Visitors tip our cardboard head back, then hook their fingers under the face to hold it, with about 1.2 N. That raw board edge needs protection.

Take the middle of the face's lower edge as datum. The wall is 3 mm corrugated board, bare inside and with a 0.3 mm grey skin outside. Cover the edge from 88 mm right to 52 mm left; a separate patch does the rest.

Outside, the mouth begins 23 mm up, and little of the piece should show below it. Inside, the wall is free to 44 mm up, where a lead is taped down.

The closed head stands on this edge. The back wall stands 0.3 mm off the flap, so the face must too. One a year, used indoors.

Fingers pull at the inside of the wall, so that is where I want the adhesive. From a 48 mm width of grey duct tape, 40 mm goes up the inside, about 3 mm passes under the edge, and only 5 mm turns up outside. The inside leaf stays 4 mm below the lead's tape, and the outside shows as a narrow hem well under the mouth.

The tape is 0.3 mm thick, which is exactly what the face needs to stand level with the back wall. The outer leaf is set 0.3 mm off the board, to lie on the skin already there.

It is cut flat to 140 mm and folded round the edge with 0.5 mm bends. The inside leaf gives 40 x 140 = 5600 mm² of grip against a pull of 1.2 N, so it needs no other fixing.

The model, in CadQuery:

```python
"""Rim tape, drawn standing on its right-hand end.

x points out of the face from the middle of the head's depth, so the board's outside is at x = 75; y points up from the board's lower edge.
z runs left along the edge: z = 0 is 88 right of the face's middle, and z = 88 is the middle.
"""

import cadquery as cq

BOARD = 3
DEPTH = 150
TAPE = 0.3
TAPE_WIDE = 48
RIM_END = 88
RIM_SEAM = -52
RIM_TAPE_OUT = 5
TAPE_R = 0.5  # folds over a cut edge


def over(layer):
    """From the board's outside to the middle of a layer of tape."""
    return (layer - 0.5) * TAPE


def rim_tape_section(high):
    """The cut edge of the folded tape, with sharp folds."""
    inside, outside = DEPTH / 2 - BOARD - over(1), DEPTH / 2 + over(2)
    top = TAPE_WIDE - high - BOARD
    half = TAPE / 2
    return [
        (inside - half, top),
        (inside - half, -TAPE),
        (outside + half, -TAPE),
        (outside + half, high),
        (outside - half, high),
        (outside - half, 0),
        (inside + half, 0),
        (inside + half, top),
    ]


RIM_TAPE_LONG = RIM_END - RIM_SEAM

result = (
    cq.Workplane("XY")
    .polyline(rim_tape_section(RIM_TAPE_OUT))
    .close()
    .extrude(RIM_TAPE_LONG)
    # inside of the folds
    .edges("|Z")
    .edges(">>Y[1]")
    .fillet(TAPE_R - TAPE / 2)
    # outside of the folds
    .edges("|Z")
    .edges("<Y")
    .fillet(TAPE_R + TAPE / 2)
)
```
